The plate closes the rear of a robot's arm housing and carries the drives of the forearm. The origin is where the forearm's axis meets the housing's rear face; x is forward, and angles count from left toward up.

- Housing: six M5 threads and two 5 mm dowels.
- Rear cover: sealed on a face at x = −10, 13 M5, gasket 14 mm wide.
- Gear lid: 4 mm thick, on the same face inside the gasket, four M4. It shuts the gears' room.
- Forearm bearing: taper roller, outside 68 mm, x = 25 to 44. A 62 x 7 seal ends at 57.
- Gearbox: face at x = 34, 72 mm out at 100°, pilot 40, four M5 on 52.
- Its pinion's outer bearing sits in a 68 mm disc, x = −10 to 5.
- The gears between need 111 and 39 mm, x = 6 to 22. Mesh force is 2.4 kN at peak.
- Two belt motors: face at x = 0, 96 mm out at −8° and 42°, pilot 50, M5 on 70. They shift 3 mm to tension belts.
- Up to 95 °C; 400 a year.

Bearing, gearbox and pinion disc must line up, or the gears bind. One piece therefore holds all three seats, and they are bored in one set-up.

The plate is a sand casting in A356, 10 mm thick at its rim and motor pads and 7 mm between them. A tub sinks into it for the gears, and a hub beyond the tub carries the forearm bearing with about 7 mm of wall. The bearing's seat is 67.93 mm, so the cup is still tight in hot aluminium.

The belt motors hang on slots of 8.5 x 5.5 mm, which give M5 screws their 3 mm of travel. The pilot openings are 54 x 51 mm, so the pilots can move too.

The six screws to the housing stand on lugs inside the gasket's track, where their holes cannot leak outward. Their heads are sunk 5.5 mm and stay below the face. One dowel hole is round. The other is a slot, 7 x 5.02 mm, so it only sets the angle and does not fight the first.

The part in build123d (millimetres):

```python
"""Motor plate. The brief's origin lies at (-86, 0, 115) here."""

import math
from collections import namedtuple
from build123d import *

X, Y, Z = Vector(1, 0, 0), Vector(0, 1, 0), Vector(0, 0, 1)
Bolting = namedtuple("Bolting", "spots way size length grip")
Seat = namedtuple("Seat", "floor way d height cored fit lead", defaults=(0, False, 0))
Pocket = namedtuple("Pocket", "floor way length width radius height turn", defaults=(0,))
Holes = namedtuple("Holes", "spots way d depth kind thread countersink", defaults=("drill", 0, 0))
Steps = namedtuple("Steps", "start outside inside lead", defaults=((), (None, 0)))
Spur = namedtuple("Spur", "module teeth start end backlash")
Taper = namedtuple("Taper", "bore outside width cone cup corner roller rollers angle lean apex reach")
Motor = namedtuple("Motor", "square length pilot circle screw shaft shaft_length")


def ring(centre, way, circle, angles):
    """Points on a bolt circle."""
    plane = facing(centre, way)
    return [plane.from_local_coords(Vector(circle / 2, 0).rotate(Axis.Z, a)) for a in angles]


def facing(at, way):
    return Plane(at, x_dir=Y if abs(Vector(way).normalized().X) > 0.99 else X - Vector(way).normalized() * Vector(way).normalized().X, z_dir=way)


def evenly(count, first=0):
    return [first + 360 * k / count for k in range(count)]


PITCH = {3: 0.5, 4: 0.7, 5: 0.8, 6: 1, 8: 1.25, 10: 1.5, 12: 1.75, 14: 1.5, 16: 1.5, 20: 1.5, 32: 1.5}  # fine from M14
TAP_DRILL = {3: 2.5, 4: 3.3, 5: 4.2, 6: 5, 8: 6.8, 10: 8.5, 12: 10.2, 14: 12.5, 16: 14.5, 20: 18.5, 32: 30.5}
CLEARANCE = {3: 3.4, 4: 4.5, 5: 5.5, 6: 6.6, 8: 9, 10: 11, 12: 13.5}
HEAD = {3: 5.5, 4: 7, 5: 8.5, 6: 10, 8: 13, 10: 16, 12: 18, 16: 24}  # ISO 4762
LEAD_IN = 0.5
SEAL_LEAD = 20
SLIP = 0.03
LIGHT = 0.01
FIRM = 0.07  # interference of a bearing cup that stays tight in aluminium up to 95 C
BACKLASH = {"axis 1": 0.2, "axis 3": 0.15, "axis 4": 0.12, "wrist": 0.08, "flange": 0.05}
GASKET_GAP = 1.2
ELBOW_RISE = 115


def roll(x):
    return Vector(x, 0, ELBOW_RISE)


WRIST_MOTOR = Motor(60, 118, 50, 70, 5, 11, 47)
GEARBOX_D = 60
GEARBOX_PILOT = 40
HOUSE_SECTION = [(-81, 34, 30), (147, 34, 30), (147, 188, 34), (92, 242, 34), (-48, 242, 34), (-81, 192, 34)]
HOUSE_REAR = -86
HOUSE_RIM = 14
PLATE_BACK, TUB_FLOOR, TUB_FRONT = -96, -62, -52
REAR_COVER_FLANGE = 7
PLATE_LUGS, PLATE_LUG = [(-61, 175, 180), (36, 222, 90), (126, 152, 0), (122, 56, -45), (62, 54, -90), (-58, 57, -135)], (26, 16)
PLATE_SCREWS = Bolting([Vector(HOUSE_REAR, y, z) for y, z, _ in PLATE_LUGS], -X, 5, 16, 4.5)
REAR_COVER_SPOTS = [(-75, 72), (-75, 126), (-75, 178), (-54, 222), (8, 236), (66, 236), (108, 218), (141, 168), (141, 116), (141, 66), (100, 40), (35, 40), (-30, 40)]
REAR_COVER_SCREWS = Bolting([Vector(PLATE_BACK, y, z) for y, z in REAR_COVER_SPOTS], -X, 5, 16, REAR_COVER_FLANGE + GASKET_GAP)
PLATE_DOWELS = [Vector(HOUSE_REAR, -74, 150), Vector(HOUSE_REAR, 140, 135)]
ROLL_WHEEL, ROLL_PINION = Spur(1.5, 72, 0, 14, BACKLASH["axis 4"]), Spur(1.5, 24, 12, 28, BACKLASH["axis 4"])
ROLL_CENTRES = ROLL_WHEEL.module * (ROLL_WHEEL.teeth + ROLL_PINION.teeth) / 2
BELT_CENTRES = {5: 96.1, 6: 95.9}
MOTOR_ANGLE = {4: 100, 5: -8, 6: 42}  # round the forearm's axis, from +y toward +z
GEARBOX_AT = ring(roll(TUB_FRONT), X, 2 * ROLL_CENTRES, [MOTOR_ANGLE[4]])[0]
BELT_MOTOR_AT = {n: ring(roll(HOUSE_REAR), X, 2 * BELT_CENTRES[n], [MOTOR_ANGLE[n]])[0] for n in (5, 6)}
REAR_CONE = -61
REAR_TAPER = Taper(40, 68, 19, 19, 14.5, 1, 6.6, 22, 13.856, 12.358, -114.304, 126.157)  # 32008
BRIDGE_BEARING = (20, 32, 7)
PINION_BRIDGE = Steps(0, [(68 - LIGHT, 15)], [(26, 7.5), (BRIDGE_BEARING[1] + LIGHT, 15)])
GEAR_LID_THICK = 4
HUB_SEAL = (45, 62, 7)
PLATE_HUB_FACE = -29
GEAR_LID_SCREWS = Bolting([Vector(PLATE_BACK, y, z) for y, z in ((-48.5, 66.5), (40, 59.5), (-52.5, 159), (23.5, 211.5))], -X, 4, 10, GEAR_LID_THICK)
BRIDGE_AT = Vector(PLATE_BACK, GEARBOX_AT.Y, GEARBOX_AT.Z)
GEARBOX_SCREWS = Bolting(ring(GEARBOX_AT, X, 52, evenly(4, 45)), -X, 5, 14, 5)
BELT_MOTOR_SCREWS = Bolting([p for n in (5, 6) for p in ring(BELT_MOTOR_AT[n], X, WRIST_MOTOR.circle, evenly(4, 45 + MOTOR_ANGLE[n]))], -X, 5, 20, 10)


def outline(corners, plane=Plane.XY, grow=0):
    """A closed sketch through (u, v) or (u, v, corner radius)."""
    with BuildSketch() as sketch:
        with BuildLine():
            Polyline(*[c[:2] for c in corners], close=True)
        make_face()
        for u, v, radius in (c for c in corners if len(c) > 2):
            fillet(sketch.vertices().sort_by_distance((u, v, 0))[0], radius)
        if grow:
            offset(amount=grow)
    return plane * sketch.face()


def oblong(plane, length, width, radius):
    with BuildSketch() as sketch:
        if 2 * radius < width:
            RectangleRounded(length, width, radius)
        else:
            SlotOverall(length, width)
    return plane * sketch.face()


def spin(profile, at=(0, 0, 0), way=Z, mode=Mode.ADD):
    """Revolves (radius, height) about a line."""
    side = facing(at, way).x_dir
    revolve(outline(profile, Plane(at, x_dir=side, z_dir=side.cross(way))), Axis(at, way), mode=mode)


def slab(face, way, height, edge=0, mode=Mode.ADD, draft=0):
    """Extrudes a sketch; edge rounds the far end, or both ends if it is a pair."""
    with BuildPart() as prism:
        extrude(-face if draft and face.normal_at().dot(way) < 0 else face, height, way, taper=draft)
        for end, radius in zip((0, -1), edge if isinstance(edge, tuple) else (0, edge)):
            if radius:
                fillet(prism.faces().sort_by(Axis((0, 0, 0), way))[end].edges(), radius)
    add(prism.part, mode=mode)


def cutters(cut):
    """The solids that one machined feature takes away."""
    if isinstance(cut, Pocket):
        plane = Plane(facing(cut.floor, cut.way).location * Rot(0, 0, cut.turn))
        return [Solid.extrude(oblong(plane, cut.length, cut.width, cut.radius), cut.way * cut.height)]
    r = cut.d / 2
    if isinstance(cut, Seat):
        run, flare = (cut.lead, cut.lead * math.tan(math.radians(SEAL_LEAD))) if cut.lead else (LEAD_IN, LEAD_IN)
        mouth = [(r, cut.height - run), (r + flare, cut.height)] if cut.fit else [(r, cut.height)]
        spots, half = [cut.floor], [(0, 0), (r, 0), *mouth, (0, cut.height)]
    else:
        core = [(r, -cut.thread), (TAP_DRILL[cut.d] / 2, -cut.thread), (TAP_DRILL[cut.d] / 2, -cut.depth)] if cut.kind == "tap" else [(r, -cut.depth)]
        mouth = [(cut.countersink / 2 + LEAD_IN, LEAD_IN), (r, r - cut.countersink / 2)] if cut.countersink else [(r, LEAD_IN)]
        spots, half = cut.spots, [(0, LEAD_IN), *mouth, *core, (0, -cut.depth)]
    tool = Solid.revolve(outline(half, Plane.XZ), 360, Axis.Z)
    return [facing(p, cut.way).location * tool for p in spots]


def machine(cuts):
    """Takes seats and pockets, then holes, out of the part."""
    for holes in (False, True):
        if solids := [solid for cut in cuts if isinstance(cut, Holes) == holes for solid in cutters(cut)]:
            add(solids, mode=Mode.SUBTRACT)


def threaded(spots, way, size, reach):
    """Tapped holes for screws that go in by reach."""
    thread = math.ceil(2 * (reach + 2 * PITCH[size])) / 2
    return Holes(spots, way, size, thread + math.ceil(4 * PITCH[size]) / 2, "tap", thread)


def cleared(screws, shift=(0, 0, 0)):
    return Holes([p + shift + screws.way * screws.grip for p in screws.spots], screws.way, CLEARANCE[screws.size], screws.grip)


def sunk(screws, depth, shift=(0, 0, 0)):
    """Counterbores or spot faces under the heads."""
    return Holes([p + shift + screws.way * (screws.grip + depth) for p in screws.spots], screws.way, math.ceil(HEAD[screws.size] + 1), depth, "sink")


def house_section(x, grow=0):
    return outline(HOUSE_SECTION, Plane.YZ.offset(x), grow)


def plate_lugs(inset=0):
    length, width = PLATE_LUG
    places = [facing((HOUSE_REAR, y, z), X).location * Rot(0, 0, angle) * Pos((length - width) / 2, 0) for y, z, angle in PLATE_LUGS]
    return [oblong(Plane(place), length - 2 * inset, width - 2 * inset, width / 2) for place in places]


def motor_pad(n, inset=0):
    return oblong(Plane(facing(BELT_MOTOR_AT[n], X).location * Rot(0, 0, MOTOR_ANGLE[n])), 58 - 2 * inset, 60 - 2 * inset, 5)


def motor_plate_casting():
    pinion = GEARBOX_AT - X * GEARBOX_AT.X
    with BuildPart() as plate:
        slab(house_section(PLATE_BACK), X, HOUSE_REAR - PLATE_BACK)
        slab(house_section(HOUSE_REAR, -HOUSE_RIM + 1), -X, 3, mode=Mode.SUBTRACT)
        for pad in [motor_pad(n) for n in BELT_MOTOR_AT] + plate_lugs():
            slab(pad, -X, 5)
        spin([(0, PLATE_BACK), (64, PLATE_BACK), (63, TUB_FRONT - 2, 7), (42, TUB_FRONT - 2), (41, -38, 2), (36, PLATE_HUB_FACE, 2), (0, PLATE_HUB_FACE)], roll(0), X)
        spin([(0, PLATE_BACK), (39, PLATE_BACK), (38, TUB_FRONT + 3, 3), (0, TUB_FRONT + 3)], pinion, X)
        spin([(0, PLATE_BACK), (59, PLATE_BACK), (58, TUB_FLOOR + 1, 2), (28, TUB_FLOOR + 1), (28, 0), (0, 0)], roll(0), X, Mode.SUBTRACT)
        spin([(0, PLATE_BACK), (32, PLATE_BACK), (31.5, TUB_FLOOR, 2), (0, TUB_FLOOR)], pinion, X, Mode.SUBTRACT)
    return plate.part


BRIDGE_SEAT = PINION_BRIDGE.outside[0][1] + LEAD_IN
MOTOR_PLATE_CUTS = [
    Seat(roll(REAR_CONE + REAR_TAPER.width), -X, REAR_TAPER.outside - FIRM, REAR_TAPER.width, 56, True),
    Seat(roll(PLATE_HUB_FACE - HUB_SEAL[2]), X, HUB_SEAL[1], HUB_SEAL[2], 56, True), threaded(GEAR_LID_SCREWS.spots, -X, 4, 7.5),
    Seat(GEARBOX_AT + X * 4, -X, GEARBOX_PILOT + SLIP, 14, 0, True), Seat(BRIDGE_AT + X * BRIDGE_SEAT, -X, PINION_BRIDGE.outside[0][0] + LIGHT, BRIDGE_SEAT, 60, True),
    *[Pocket(at + X, -X, 54, 51, 25.5, 11, -MOTOR_ANGLE[n]) for n, at in BELT_MOTOR_AT.items()],  # the motors shift to tighten the belts
    *[Pocket(at + X, -X, 8.5, 5.5, 2.75, 11, -MOTOR_ANGLE[5 + k // 4]) for k, at in enumerate(BELT_MOTOR_SCREWS.spots)],
    sunk(GEARBOX_SCREWS, 8), cleared(GEARBOX_SCREWS), sunk(PLATE_SCREWS, 5.5), cleared(PLATE_SCREWS),
    threaded(REAR_COVER_SCREWS.spots, -X, 5, 10), Holes([PLATE_DOWELS[0] - X * 10], -X, 5.02, 10, "ream"),
    Pocket(PLATE_DOWELS[1] + X, -X, 7, 5.02, 2.51, 11),  # the second dowel only clocks the plate
    Seat(GEARBOX_AT, X, GEARBOX_D + 3, 17, 38),
]

with BuildPart() as plate:
    add(motor_plate_casting())
    machine(MOTOR_PLATE_CUTS)

result = plate.part
```
